Two diaphragm pumps on a crop-spraying drone need a carrier beneath the battery tray, one pump on each side of it. Take the point midway between the pumps as datum, x across and y along the aircraft. Each pump weighs 0.46 kg with its flow meter, has a foot 54 × 146 mm, and takes M4 screws at x = ±104, y = ±66. The tray is 132 mm wide, with a flat underside level with the pumps' feet, and offers M4 holes at x = ±31, y = ±66. Allow for 4 g landings, vibration and spray. Forty are needed a year.

Pump feet and tray share one level, so a single flat sheet under both does the job without a bend. I laser-cut it from 3 mm 5052-H32, tumble it to break the edges and paint it against the spray.

The sheet measures 264 × 150 mm, which supports the full length of the feet. A 214 × 100 mm window leaves a frame 25 mm wide, with the eight 4.5 mm holes in its two cross strips.

In a 4 g landing each pump pulls with 18 N, 73 mm outside the tray screws. Two strips, each 20.5 mm wide beside its hole, see 18 × 73 / (2 × 20.5 × 3² / 6) = 21 MPa. That is low enough for a part that vibrates. The window's corners have a 12 mm radius, so they do not start cracks.

The model, in build123d:

```python
"""Pump plate. Screwed under the battery tray; it carries a pump on each side of it.

The datum midway between the pumps lies at x = 0, y = -60 here, and the sheet's underside at z = 0.
"""

from build123d import *

SIDES = (1, -1)
CLEAR = {3: 3.4, 4: 4.5, 5: 5.5, 6: 6.6}  # clearance holes
PUMP_X = 104
PUMP_Y = -60
PUMP_FEET = 66
PUMP_PLATE_W, PUMP_PLATE_L, PUMP_PLATE_T, PUMP_PLATE_SCREW_X = 264, 150, 3, 31
PUMP_SCREWS = [(k * PUMP_X, PUMP_Y + j * PUMP_FEET) for k in SIDES for j in SIDES]
PUMP_PLATE_SCREWS = [(k * PUMP_PLATE_SCREW_X, PUMP_Y + j * PUMP_FEET) for k in SIDES for j in SIDES]


def pump_plate_face():
    with BuildSketch() as plate:
        with Locations((0, PUMP_Y)):
            RectangleRounded(PUMP_PLATE_W, PUMP_PLATE_L, 6)
            RectangleRounded(PUMP_PLATE_W - 50, PUMP_PLATE_L - 50, 12, mode=Mode.SUBTRACT)
        with Locations(*PUMP_SCREWS, *PUMP_PLATE_SCREWS):
            Circle(CLEAR[4] / 2, mode=Mode.SUBTRACT)
    return plate.face()


sketch = pump_plate_face()
thickness = PUMP_PLATE_T

with BuildPart() as plate:
    extrude(sketch, thickness, dir=(0, 0, 1))

result = plate.part
```
